This piece couples a gearmotor's shaft to the plastic hub of a robot's drive wheel, and lets the user take the wheel off with a hex key. Its datum is the outer face of a 6 mm retaining ring on the shaft, against which it stops. Beyond the ring the shaft is 4 mm across and 8.95 mm long, with a flat, 3.5 mm over it, from 0.95 mm to the end. A fixed frame face stands at 0.45 mm, with a 7.2 mm hole round the shaft. The plastic hub can grip the piece from 15.2 to 21.7 mm, and must be held against turning and pulling off. A wheel disc with a 9 mm square opening is passed over the piece from the frame side. The motor stalls at 0.35 N m, and track and weight load the wheel with 17 N at 18.45 mm. Make 6,000 a year.

Plastic would creep under a set screw, so shaft, screw and sleeve are all steel. Free-cutting bar suits the lathe work and the M3 thread.

- **Nose:** 6.4 mm across and 1 mm long, it enters the frame's hole and stops on the ring. The wider neck stays 0.55 mm clear of the frame.
- **Neck:** 8.8 mm, the most that passes the disc's opening with a little play. It gives the set screw 2.4 mm of wall.
- **Bore:** reamed to 4.02 mm and 10 mm deep, so the whole shaft fits and the wheel runs true.
- **Set screw:** M3 at 5 mm from the nose, in the middle of the flat.
- **Shank:** 5 mm, solid, knurled and grooved for the hub. Even at the 4 mm groove the full torque gives only 16 × 350/(π × 4³) = 28 MPa.

Blackening protects it indoors.

The part in CadQuery (millimetres):

```python
"""Hub insert. It slides on the motor's shaft, and is tapped toward +y for the set screw: steel bears on steel all round."""

import math
import cadquery as cq

GRID = 9
BEAM_HOLES = 14
RAIL_IN = BEAM_HOLES * GRID / 2
WIDTH = 205
TRACK_W = 36
TRACK_X = (WIDTH - TRACK_W) / 2
HUB_T = 3.5
HUB_SPIGOT = (8.85, 1.5)
INSERT_D = 8.8  # the steel neck of a drive hub passes the inner disc's socket
INSERT_NOSE = (6.4, 1)  # it stops on the motor shaft's ring
INSERT_SHANK = 5  # knurled and grooved, and moulded into the hub
INSERT_GROOVE = (4, 1.3)
INSERT_BORE = (4.02, 10)  # reamed for the motor's 4 mm shaft
INSERT_DRILL = (3.8, 11)
INSERT_CHAMFER = 0.3
INSERT_SCREW = (3, 3, 5)  # ISO 4026 M3x3, and its distance from the nose
MOTOR_BOSS = (7, 2.5)
MOTOR_RING = (6, 0.5)
GEAR_PLAY = 0.05


def slope(angle):
    return math.tan(math.radians(angle))


SPIGOT_TOP = HUB_T / 2 + HUB_SPIGOT[1]
INSERT_START = RAIL_IN + MOTOR_BOSS[1] + GEAR_PLAY + MOTOR_RING[1] - TRACK_X
INSERT_NECK = -SPIGOT_TOP - INSERT_START
INSERT_L = SPIGOT_TOP - INSERT_START


def insert_blank():
    """The outside of a drive hub's insert, from its nose on z = 0."""
    nose = cq.Workplane("XY").circle(INSERT_NOSE[0] / 2).extrude(INSERT_NOSE[1])
    shank = cq.Workplane("XY").circle(INSERT_SHANK / 2).extrude(INSERT_L)
    groove = (
        cq.Workplane("XY")
        .workplane(offset=-INSERT_START)
        .circle(INSERT_SHANK / 2)
        .circle(INSERT_GROOVE[0] / 2)
        .extrude(INSERT_GROOVE[1] / 2, both=True)
    )
    return (
        cq.Workplane("XY")
        .workplane(offset=INSERT_NOSE[1])
        .circle(INSERT_D / 2)
        .extrude(INSERT_NECK - INSERT_NOSE[1])
        .faces("<Z")
        .edges()
        .chamfer(INSERT_CHAMFER)
        .union(nose)
        .union(shank)
        .cut(groove)
    )


bore_r, drill_r = INSERT_BORE[0] / 2, INSERT_DRILL[0] / 2
bore = (
    cq.Workplane("XZ")
    .polyline([
        (0, 0),
        (bore_r + INSERT_CHAMFER, 0),
        (bore_r, INSERT_CHAMFER),
        (bore_r, INSERT_BORE[1]),
        (drill_r, INSERT_BORE[1]),
        (drill_r, INSERT_DRILL[1]),
        (0, INSERT_DRILL[1] + drill_r * slope(20)),
    ])
    .close()
    .revolve(360, (0, 0), (0, 1))
)
screw_hole = (
    cq.Workplane("XZ")
    .center(0, INSERT_SCREW[2])
    .circle(INSERT_SCREW[0] / 2)
    .extrude(-INSERT_D)
)

result = insert_blank().cut(bore).cut(screw_hole)
```
